Hoses have to join the water tanks of a cleaning machine at five places: suction inlet, air outlet, drain, and both ends of a transfer line. One fitting should serve them all.

The tanks are rotomoulded HDPE with walls 5 or 7 mm thick and a 38 mm hole at each place. The hoses are 38 mm inside, pushed on and held by a clip. At the air outlet a float valve, also 38 mm inside and with its own clip, pushes onto the inner end; it starts 10 mm in from the wall's outer face and needs 20 mm of grip.

The joint to the tank must stay tight against water from inside and against 16 kPa of suction, with hoses being tugged in service. It is always wet, with detergent. 2,000 a year.

A seal and nut in a rotomoulded wall would depend on a surface that is never quite flat, so the fitting is welded in. That settles the material: HDPE, which fuses with the tank when it is spun against it.

It is a plain tube, 38 mm outside and 31.75 inside, with a collar 46 across and 4 thick that lands on the wall round the hole. Being round, it can be spun, and it is turned and bored from rod without a mould.

Outside, 35 mm of tube beyond the collar takes hose and clip. Inside, it reaches 30 mm from the wall's outer face, which gives the float valve its 20 mm. Both ends are chamfered so that hose and valve start easily. The 3 mm wall backs up the clips.

CAD program (FreeCAD, mm):

```python
"""Tank spigot."""

import FreeCAD as App
import Part
from FreeCAD import Vector

SPIGOT_D = 38

SPIGOT_OUT, SPIGOT_IN = 39, 30


def spigot_profile():
    r, bore = SPIGOT_D / 2, 31.75 / 2  # for 38 mm hose
    return [(bore, -SPIGOT_IN), (r - 1, -SPIGOT_IN), (r, 1 - SPIGOT_IN), (r, 0), (23, 0), (23, 4), (r, 4), (r, SPIGOT_OUT - 2), (r - 1, SPIGOT_OUT), (bore, SPIGOT_OUT)]


profile = [Vector(x, 0, z) for x, z in spigot_profile()]
face = Part.Face(Part.makePolygon(profile + profile[:1]))

result = face.revolve(Vector(0, 0, 0), Vector(0, 0, 1), 360)
Part.show(result)
```
